This equipment floor of a battery cart, 60 a year, carries a 260 kg battery that draws out from y = 200 to 830, a control drawer and motor controllers whose heat it must take away. With x forward and y sideways from the cart's middle, it is welded down onto 40 mm wide sills at y = ±467 and x = -305, 40 and 420, between upright hangers that occupy x = -375 to -335 and 445 to 485 at y = ±452 to ±482. M8 screws from below hold the battery rails at x = -348 and 334, y = -50, 180 and 410; M6 screws from above hold drawer brackets at x = -246 and 416, y = -400 and -200, the controllers' plate at x = -105, -5, 145 and 275, y = -362 and -238, and a cable tray at x = 390, y = ±35, while cables need tying down along their routes.

One flat S235 plate, 815 × 960 × 8 mm, does the work of a floor, a mounting panel and a heat sink. Laser cutting places every hole in one setting, and the M6 holes are then tapped.

The 8 mm thickness gives an M6 screw 1.3 diameters of thread, so nothing needs a nut underneath. Half the battery, 1.28 kN, stands 294 mm from one sill and 86 mm from the next: 85 Nm over about 520 mm of plate, or 15 MPa. Drawn out, the battery pulls up 1.28 × 420/460 = 1.17 kN at the innermost screw: 78 Nm over about 100 mm, or 73 MPa.

The plate ends 5 mm short of the front hangers. Its rear corners are cut away by 45 × 33 mm for the rear hangers and their welds.

There are 14 M6 threads and six 9 mm holes for the rail screws. Another 26 holes of 9 mm, in pairs 24 mm apart, take cable ties.

The part in build123d (millimetres):

```python
"""Floor plate."""

import math
from collections import namedtuple
from build123d import *

SIDES = ENDS = (-1, 1)  # near and far side; rear and front end
CUT = Mode.SUBTRACT
CLEAR = {3: 3.4, 4: 4.5, 5: 5.5, 6: 6.6, 8: 9, 10: 11, 12: 13.5, 16: 17.5, 20: 22}  # ISO 273 medium
Slide = namedtuple("Slide", "length stroke high thick web screw inner_screws outer_screws")  # it draws out in two equal stages


def circle_of(d, count, start=0):
    turns = [math.radians(start + 360 * k / count) for k in range(count)]
    return [(d / 2 * math.cos(a), d / 2 * math.sin(a)) for a in turns]


WIDTH = 1000
SIDE_Y = WIDTH / 2
SKIN = 3
INNER_Y = SIDE_Y - SKIN
WINDOW_X = 85
FLOOR_HANGER, SILL = (40, 30, 4, 6), (40, 20, 3, 4.5)
TAB_T = 10
SILL_Y = INNER_Y - TAB_T - SILL[0] / 2
SILL_ENDS = (-375, 485)
FLOOR_T, FLOOR_XS, FLOOR_Y = 8, (SILL_ENDS[0], 440), 480
CABLE_TRAY_FLOOR = [(390, -35), (390, 35)]
TIE_HOLE_Y = 12
FLOOR_TIES = {  # ties through pairs of holes in the floor: x, y and the cable's heading
    "near": [(-170, -152, 0), (-262, -152, 0), (-360, -152, 0)],
    "far": [(-20, -122, 0), (-135, -122, 0), (-240, -122, 0), (-340, -122, 0)],
    "power": [(330, -150, 90)],
    "command": [(-347, -260, 90), (-347, -380, 90), (-150, -425, 0), (0, -425, 0), (130, -425, 0)],
}
BATTERY_X = -7
TRAY_L = 580
RUNNER_SCREWS = (60, 210, 360, 510)  # two heavy slides bring the whole tray out from under the deck
RUNNER = Slide(600, 630, 80, 26, 8.5, 6, RUNNER_SCREWS, RUNNER_SCREWS)
RUNNER_Y = 465
RUNNER_MID = (RUNNER_SCREWS[0] + RUNNER_SCREWS[-1]) / 2
BATTERY_RAIL_TAPS = [(25, y) for y in (-230, 0, 230)]
BATTERY_RAIL_X, BATTERY_RAIL_Y = TRAY_L / 2 + RUNNER.thick, RUNNER_Y - RUNNER_MID
POWER_AT = (WINDOW_X, -300)
POWER_SCREWS = [(x, y) for x in (-190, -90, 60, 190) for y in (-62, 62)]
BOX_W = 560
BOX_AT = Vector(WINDOW_X, -450, 207)
SLIDE = Slide(350, 350, 53, 19, 6.5, 5, (40, 145, 250), (35, 150, 265))
BRACKET_SCREWS = [(32, -100), (32, 100)]
BRACKET_X = BOX_W / 2 + SLIDE.thick
BRACKET_Y = BOX_AT.Y + SLIDE.outer_screws[1]


def block(xs, ys, zs, mode=Mode.ADD):
    """A box between the given limits."""
    with Locations((sum(xs) / 2, sum(ys) / 2, sum(zs) / 2)):
        Box(*(abs(b - a) for a, b in (xs, ys, zs)), mode=mode)


def holes(d, at):
    """Round holes in the open sketch."""
    with Locations(*at):
        Circle(d / 2, mode=CUT)


def flat_plate(xs, ys, t, hole_sets=(), r=0):
    """A rectangular plate between the given limits, with (diameter, places) of its holes."""
    with BuildPart() as plate:
        with BuildSketch() as outline:
            with Locations((sum(xs) / 2, sum(ys) / 2)):
                Rectangle(xs[1] - xs[0], ys[1] - ys[0])
            if r:
                fillet(outline.vertices(), r)
            for d, at in hole_sets:
                holes(d, at)
        extrude(amount=t)
    return plate.part


def around(centre, points):
    return [(centre[0] + x, centre[1] + y) for x, y in points]


BRACKET_TAPS = [(WINDOW_X + e * (BRACKET_X + x), BRACKET_Y + y) for e in ENDS for x, y in BRACKET_SCREWS]
FLOOR_TAPS = BRACKET_TAPS + CABLE_TRAY_FLOOR + around(POWER_AT, POWER_SCREWS)
RAIL_SCREWS = [(BATTERY_X + e * (BATTERY_RAIL_X + x), BATTERY_RAIL_Y + y) for e in ENDS for x, y in BATTERY_RAIL_TAPS]
FLOOR_TIE_HOLES = [p for ties in FLOOR_TIES.values() for x, y, heading in ties for p in around((x, y), circle_of(2 * TIE_HOLE_Y, 2, heading + 90))]

with BuildPart() as floor:
    add(flat_plate(FLOOR_XS, (-FLOOR_Y, FLOOR_Y), FLOOR_T, [(6, FLOOR_TAPS), (CLEAR[8], RAIL_SCREWS + FLOOR_TIE_HOLES)], 5))
    for s in SIDES:  # room for the rear hangers and their welds
        block((FLOOR_XS[0], FLOOR_XS[0] + FLOOR_HANGER[0] + 5), (s * (SILL_Y - SILL[0] / 2), s * FLOOR_Y), (0, FLOOR_T), CUT)

result = floor.part
```
